- Closes the top of a patrol robot's dry electronics box and carries what stands on it and hangs below it.
- Datum: robot centre, x forward, on the plane of the frame's seats. Ten M6 threads at (±100, ±150), (±285, ±150) and (±193, 0), with a foam seal between.
- Above: a sensor column on four M5 screws, 100 mm circle, at 45°; four M6 posts at (±196, ±246).
- Below: an electronics tray, its top 9 mm under the seats, on M4 screws at (±43, 108) and (±75, −108).
- Sides: a plastic skirt with inner faces at y = ±325, held by M4 screws at x = ±90 and ±270, 11.5 mm below the seats.
- Cable grommets for 24 mm holes at (−115, −90) and (0, 28).
- Strut feet limit it to x = ±312.
- About 4 kg above and 2.5 kg below, at 3 g; spray from the wheels.
- 40 a year.

The deck has to be a lid, a shelf and a side support for the skirt. One sheet with two bends does all three, and at 40 a year it needs no tool of its own.

I laser cut it from 3 mm 5052 aluminium, which bends well and stands salt air. It is 610 mm long, 7 mm short of the strut feet at each end, and 650 mm wide, so its sides meet the skirt.

Both long edges are bent down, 26.5 mm deep over all. These hems give the skirt's screws an upright face. They also stiffen the 160 mm that overhangs the frame on each side, where the four posts stand.

The hems have 5.4 mm holes for pressed-in M4 nuts, since nobody can hold a nut behind them. The tray hangs on blind standoffs pressed into 7.1 mm holes, so its screws open no path for water. The frame and post screws have 6.6 mm holes.

CAD program (CadQuery, mm):

```python
"""Deck. z = 0 is the floor; the plane of the frame's seats is at z = 291.5."""

import cadquery as cq

CLEAR = {3: 3.4, 4: 4.5, 5: 5.5, 6: 6.6, 8: 9}
CLINCH_HOLE = {3: 4.2, 4: 5.4, 6: 8.7}
RIVET_HEAD_T = {4: 1, 6: 1.5}
STANDOFF_D = 7.1
HALF_WIDTH = 330
SKIRT_T = 5
SIDE_SCREWS_X, SIDE_SCREWS_Z = (-270, -90, 90, 270), 280  # the skirt's screws
KNOB_X = 196
KNOB_Y = 246
PEDESTAL_PCD = 100
FRAME_TOP = 290
RAIL_Y = 150
RAIL_NUTS_X = (-285, -100, 100, 285)
LIP_NUT_X = 193
DECK_T, DECK_HALF, DECK_LOW, DECK_HEM = 3, 305, FRAME_TOP + RIVET_HEAD_T[6], 268
DECK_Z = DECK_LOW + DECK_T
DECK_WAY = (-115, -90)
PEDESTAL_WAY = (0, 28)
DECK_WAY_D = 24
TRAY_SCREWS = [(side * x, y) for x, y in ((43, 108), (75, -108)) for side in (1, -1)]

RAIL_NUTS = [(x, side * RAIL_Y) for side in (1, -1) for x in RAIL_NUTS_X]
DECK_NUTS = RAIL_NUTS + [(-LIP_NUT_X, 0), (LIP_NUT_X, 0)]
SIDE_SCREWS = [(x, SIDE_SCREWS_Z) for x in SIDE_SCREWS_X]


def folded(half_width, top, radius):
    """A block from the hem up to top, its two long upper edges rounded."""
    return (
        cq.Workplane("XY", origin=(0, 0, DECK_HEM))
        .box(2 * DECK_HALF, 2 * half_width, top - DECK_HEM, centered=(True, True, False))
        .edges("|X and >Z")
        .fillet(radius)
    )


# the inner radius of the bends is one thickness
outside = folded(HALF_WIDTH - SKIRT_T, DECK_Z, 2 * DECK_T)
inside = folded(HALF_WIDTH - SKIRT_T - DECK_T, DECK_LOW, DECK_T)

side_holes = (
    cq.Workplane("XZ")
    .pushPoints(SIDE_SCREWS)
    .circle(CLINCH_HOLE[4] / 2)
    .extrude(HALF_WIDTH, both=True)
)

deck = (
    outside.cut(inside)
    .copyWorkplane(cq.Workplane("XY", origin=(0, 0, DECK_Z)))
    .pushPoints(DECK_NUTS)
    .hole(CLEAR[6], DECK_T)
    .rarray(2 * KNOB_X, 2 * KNOB_Y, 2, 2)
    .hole(CLEAR[6], DECK_T)
    .polarArray(PEDESTAL_PCD / 2, 45, 360, 4)
    .hole(CLEAR[5], DECK_T)
    .pushPoints([DECK_WAY, PEDESTAL_WAY])
    .hole(DECK_WAY_D, DECK_T)
    .pushPoints(TRAY_SCREWS)
    .hole(STANDOFF_D, DECK_T)
    .cut(side_holes)
)

result = deck
```
